Behind the servo motor, three cables come down from a valve and two pressure switches to a plug that joins them to the motor cover's wiring. They need holding clear of the motor, which gets hot. Datum: midway between two M4 threads, one 10 above the other 10 below, in the gear case's flat wall. The motor's side is 18 in front of the datum, and the cover's inner wall 14 behind. The cables start about 55 above. The fixed half of the plug snaps into an opening 10.9 × 7.2 in sheet about 1.5 thick. It must face down, about 85 out from the wall, where a hand gets in while the cover stands 100 off. Plugging in takes a push of about 40 N upward. Ties are 3.6 wide. One per table, 40 a year.

The plug sits far out and is pushed upward, so the sheet should stand on edge. I use DC01, 1.52 thick, cut by laser and folded twice.

The web is upright, 34 high, and reaches 96 out, 5 clear of the motor. A push of 40 N at 84 bends it by 3.4 N m. Its section modulus is 1.52 × 34² / 6 = 293 mm³, so the stress is about 11 MPa.

The foot, folded back against the wall, has two 4.5 holes. A ledge 88 long is folded back along the lower edge. It stiffens the web sideways and holds the plug's opening, 84 out. It stops 7 short of the cover.

Straight above the plug, a pair of slots takes one tie round all three cables, so a tug stops there. The piece is tumbled to spare the insulation, and zinc-plated.

CAD program (build123d, mm):

```python
"""Plug bracket. Carries the cables of valve and switches, and their plug to the cover, clear of the warm motor.

x runs out from the wall, y down, and z backward, away from the motor. The origin lies on the wall, 13 in front of the datum, in the web's front face.
BRACKET_Z and BRACKET_TIE_Z are the heights of datum and tie above the rotary table's base.
"""

from build123d import *

UP = (0, 0, 1)
M4 = (4, 0.7)
M5 = (5, 0.8)
M6 = (6, 1)
M8 = (8, 1.25)
CLEAR = {M4: 4.5, M5: 5.5, M6: 6.6, M8: 9}
SHEET_T = 1.52
BEND_R = 1.6
SHEET_CORNER_R = 3
BEND_OUT = BEND_R + SHEET_T
TIE_SLOT_L, TIE_SLOT_W, TIE_SLOT_SPAN = 6, 2, 7  # a pair for each tie 3.6 wide, of heat-stabilised nylon
BRACKET_Z = 133
BRACKET_L = 96
BRACKET_W = 34
BRACKET_H = 20
BRACKET_LEDGE_L = 88
BRACKET_SCREW_SPAN, BRACKET_SCREW_OUT, BRACKET_TIE_Z = 20, 13, 144
PAIR_X, PAIR_OUT, PAIR_CUT_OUT = 84, 10.5, (10.9, 7.2)  # for the ears of a Micro-Fit 2x3 panel housing


def leg(reach, width):
    """The flat beyond a bend, along x from the outside of the other leg."""
    with BuildSketch() as flat:
        with Locations((BEND_OUT, 0)):
            Rectangle(reach - BEND_OUT, width, align=(Align.MIN, Align.CENTER))
        fillet(flat.vertices().group_by(Axis.X)[-1], SHEET_CORNER_R)
    return flat.sketch


def tie_slots(places):
    """On both sides of a loom that runs along each place's x axis."""
    with Locations(*places), GridLocations(0, TIE_SLOT_SPAN, 1, 2):
        SlotOverall(TIE_SLOT_L, TIE_SLOT_W, mode=Mode.SUBTRACT)


def folded(base, flanges):
    """A sheet with flanges folded square upward; each is (place of its outside corner, with x toward the base; width; sketch)."""
    with BuildPart() as sheet:
        extrude(base, SHEET_T, dir=UP)
        for corner, width, flange in flanges:
            with BuildSketch(Plane(corner * Pos(BEND_OUT, 0, BEND_OUT) * Plane.XZ.location)):
                Circle(BEND_OUT)
                Circle(BEND_R, mode=Mode.SUBTRACT)
                Rectangle(BEND_OUT, BEND_OUT, align=Align.MAX, mode=Mode.INTERSECT)
            extrude(amount=width / 2, both=True)
            extrude(corner * Rot(0, -90, 0) * flange, SHEET_T, dir=Plane(corner).x_dir)
    return sheet.part


def plug_bracket_faces():
    """The web, the foot, and the ledge that stiffens the web and takes the plug pair."""
    ledge_x = BRACKET_L - BRACKET_LEDGE_L / 2
    with BuildSketch() as web:
        with Locations((BEND_OUT, 0)):
            Rectangle(BRACKET_L - BEND_OUT, BRACKET_W, align=(Align.MIN, Align.CENTER))
        fillet(web.vertices().group_by(Axis.X)[-1].sort_by(Axis.Y)[0], SHEET_CORNER_R)
        tie_slots([Pos(PAIR_X, BRACKET_Z - BRACKET_TIE_Z) * Rot(0, 0, 90)])
    with BuildSketch() as foot:
        add(leg(BRACKET_H, BRACKET_W))
        with Locations((BRACKET_SCREW_OUT, 0)), GridLocations(0, BRACKET_SCREW_SPAN, 1, 2):
            Circle(CLEAR[M4] / 2, mode=Mode.SUBTRACT)
    with BuildSketch() as ledge:
        add(leg(BRACKET_H, BRACKET_LEDGE_L))
        with Locations((PAIR_OUT, PAIR_X - ledge_x)):
            Rectangle(*PAIR_CUT_OUT, rotation=90, mode=Mode.SUBTRACT)
    return web.sketch, [(Location(), BRACKET_W, foot.sketch), (Pos(ledge_x, BRACKET_W / 2 + BEND_OUT) * Rot(0, 0, -90), BRACKET_LEDGE_L, ledge.sketch)]


result = folded(*plug_bracket_faces())
```
